Between a belt pulley and the ball bearing beside it, the shaft needs a distance piece.
- Pulley end face to bearing face: 2.8 mm. It passes on 30 N of axial preload and turns with the shaft.
- Bearing 10 x 22 x 6; its inner ring measures 13.8 mm outside. Only this ring may be touched.
- Shaft journal 10 mm.
- The housing's 22 mm bearing bore continues for 1.8 mm past the bearing and then opens into the pulley's pocket, 22 mm wide for a pulley 20 mm long.
- Order of assembly: bearing, then this piece, both through the bore; then the pulley, pushed into the pocket crosswise to the axis; the shaft last. The piece must stay in line by itself until the shaft arrives, and must not block the pulley.
- 1,000 a year, indoors, never serviced.

A simple sleeve would do for the finished shaft, but it would drop out of line before the shaft comes. So the housing's bore has to hold it: the body is 21.4 mm in diameter, 0.3 mm clear all round in the 22 mm bore.

The piece reaches 1 mm into the pocket, where the pulley's flange would catch it. A 1 mm chamfer around that end lets the pulley ride up onto it, for which the pocket has 2 mm to spare.

Toward the bearing, a nose 13 mm in diameter stands 0.5 mm proud. It bears on the inner ring alone and keeps the wide body off the standing outer ring. The 10.2 mm bore lets the journal pass freely.

All of this is round, so it is turned from bar, in 303 stainless, which cuts well and needs no plating.

CAD program (FreeCAD, mm):

```python
"""Shaft spacer. The pulley rides up its chamfer; the nose on top bears on the bearing's inner ring only."""

import FreeCAD as App
import Part
from FreeCAD import Vector

SIZE = 45
PULLEY_L = 20
BEARING_W = 6
CLIP_T = 1
CLIP_EDGE = 1.5
WAVE_H = 1.2
CLIP_Y = SIZE / 2 - CLIP_EDGE - CLIP_T
BEARING_Y = CLIP_Y - WAVE_H - BEARING_W
COLLAR_D, COLLAR_L = 13, BEARING_Y - PULLEY_L / 2
SPACER_D, SPACER_BORE, SPACER_NOSE, SPACER_RAMP = 21.4, 10.2, 0.5, 1

spacer = Part.makeCylinder(SPACER_D / 2, COLLAR_L - SPACER_NOSE)
spacer = spacer.makeChamfer(SPACER_RAMP, [e for e in spacer.Edges if e.CenterOfMass.z < 0.01])
spacer = spacer.fuse(Part.makeCylinder(COLLAR_D / 2, COLLAR_L))
spacer = spacer.cut(Part.makeCylinder(SPACER_BORE / 2, COLLAR_L)).removeSplitter()

result = spacer
Part.show(result)
```
